- Job: right outer side of a bus-shaped vending cabinet, seen by the public; 200 a year, indoors.
- Datum: x right from the cabinet's middle, y back from the door faces, z up from the floor.
- Outer face at x 675, from z 120 to the roof's top at 1,702. The roof is a flat 1.5 mm sheet that ends at x 600.
- Front and rear frames end at y 52 and 645. They are cut for a groove 18 deep from z 427 to 467, and for a corner of 50 mm radius at the roof.
- The groove carries a light strip, with a 5 mm lead bush at y 570, z 435.
- Window: 390 x 500 clear, centred on y 295, z 915. Its frame takes twelve M3 screws from inside; its light needs a 5 mm bush at y 518, z 900.
- A 30 kg front door, 830 wide, hangs at the front edge on hinges at z 270, 860 and 1,440.
- A 12 kg rear door, 673 wide, hangs at the rear edge on hinges at z 620 and 1,500.

The wall has to look clean, follow the frames and carry two doors. I make it from one 1.5 mm DC01 sheet, laser-cut, brushed at its edges, bent and powder-coated with the welded body.

One sheet runs from the skirt to the roof, so no seam shows on the side. The groove is folded in with four bends, and its two ledges stiffen a wall that would otherwise be flat for most of its height. The top turns over at 50 mm outside radius and runs 25 mm flat to x 600, where it meets the roof in a butt joint on level metal.

The closed front door pulls at its top hinge with 30 × 9.81 × 415 / 1,170 = 104 N, the rear door with 12 × 9.81 × 336.5 / 880 = 45 N. The hinges sit at the front and rear edges, where the frames back the sheet.

The window opening has 3 mm corners. Its twelve holes are 3.4 mm, so the frame can settle before its screws are tightened.

The part in CadQuery (millimetres):

```python
"""Right wall."""

import cadquery as cq

SHEET = 1.5
CLEAR = {2.5: 2.9, 3: 3.4, 4: 4.5, 5: 5.5, 6: 6.6, 8: 9}
HALF, CORNER = 675, 50
SKIRT_Z, LEDGE_Z, WAIST_Z, TOP_Z, WAIST_IN = 120, 427, 467, 1702, 18
FRONT_Y = 52
REAR_Y = 645
ROOF_HALF = 600
LEAD_HOLE = 5
FRAME_W = 25
FRAME_STRIP = 6
SIDE_WINDOW_AT, SIDE_WINDOW_SIZE = (295, 915), (390, 500)
GLASS_LAP = 7


def front(y):
    """Upright plane that faces the customer; its sketches are in x and z."""
    return cq.Workplane("XZ", origin=(0, y, 0))


def side(x):
    """Upright plane that faces right; its sketches are in y and z."""
    return cq.Workplane("YZ", origin=(x, 0, 0))


def corners(w, h, at=(0, 0)):
    return [(at[0] + i * w / 2, at[1] + j * h / 2) for i, j in ((-1, -1), (1, 1), (1, -1), (-1, 1))]


def outline(*points):
    """Closed sketch through (u, v, corner radius)."""
    sketch = cq.Sketch().polygon([p[:2] for p in (*points, points[0])])
    for u, v, r in points:
        if r:
            sketch.reset().vertices(cq.selectors.NearestToPointSelector((u, v, 0))).fillet(r)
    return sketch.reset()


def folded(t, *points):
    """Section of a folded sheet: the points run along one face and the metal lies to their left; a third number is an inside radius other than t."""
    ways = [cq.Vector(b[0] - a[0], b[1] - a[1]).normalized() for a, b in zip(points, points[1:])]
    near, far = [], []
    for p, a, b in zip(points, [ways[0], *ways], [*ways, ways[-1]]):
        turn, r = a.cross(b).z, p[2] if len(p) == 3 else t
        across = cq.Vector(-a.y - b.y, a.x + b.x) * (t / (1 + a.dot(b)))
        radii = (0, 0) if abs(turn) < 1e-9 else (r + t, r) if turn > 0 else (r, r + t)
        near.append((p[0], p[1], radii[0]))
        far.append((p[0] + across.x, p[1] + across.y, radii[1]))
    return outline(*near, *far[::-1])


def holes(plane, points, d, depth):
    """Drills sunk from the plane, against its normal."""
    return plane.pushPoints(points).circle(d / 2).extrude(-depth)


SIDE_LEADS = {"Side light": (SIDE_WINDOW_AT[0] + SIDE_WINDOW_SIZE[0] / 2 + FRAME_W + FRAME_STRIP / 2, 900), "Side waist light": (570, LEDGE_Z + 8)}


def frame_screws(at, size):
    """Screws that draw a window frame onto its sheet from behind."""
    h = size[1] + FRAME_W + GLASS_LAP + 1
    return corners(size[0] - 30, h, at) + corners((size[0] - 30) / 3, h, at) + corners(size[0] + 2 * FRAME_W - 9, size[1] / 3, at)


groove_x = HALF - WAIST_IN
section = folded(SHEET, (HALF, SKIRT_Z), (HALF, LEDGE_Z), (groove_x, LEDGE_Z), (groove_x, WAIST_Z), (HALF, WAIST_Z),
                 (HALF, TOP_Z, CORNER - SHEET), (ROOF_HALF, TOP_Z))
window = side(HALF).center(*SIDE_WINDOW_AT).rect(*SIDE_WINDOW_SIZE).extrude(-SHEET).edges("|X").fillet(3)

result = (
    front(REAR_Y)
    .placeSketch(section)
    .extrude(REAR_Y - FRONT_Y)
    .cut(window)
    .cut(holes(side(HALF), frame_screws(SIDE_WINDOW_AT, SIDE_WINDOW_SIZE), CLEAR[3], SHEET))
    .cut(holes(side(HALF), [SIDE_LEADS["Side light"]], LEAD_HOLE, SHEET))
    .cut(holes(side(groove_x), [SIDE_LEADS["Side waist light"]], LEAD_HOLE, SHEET))
)
```
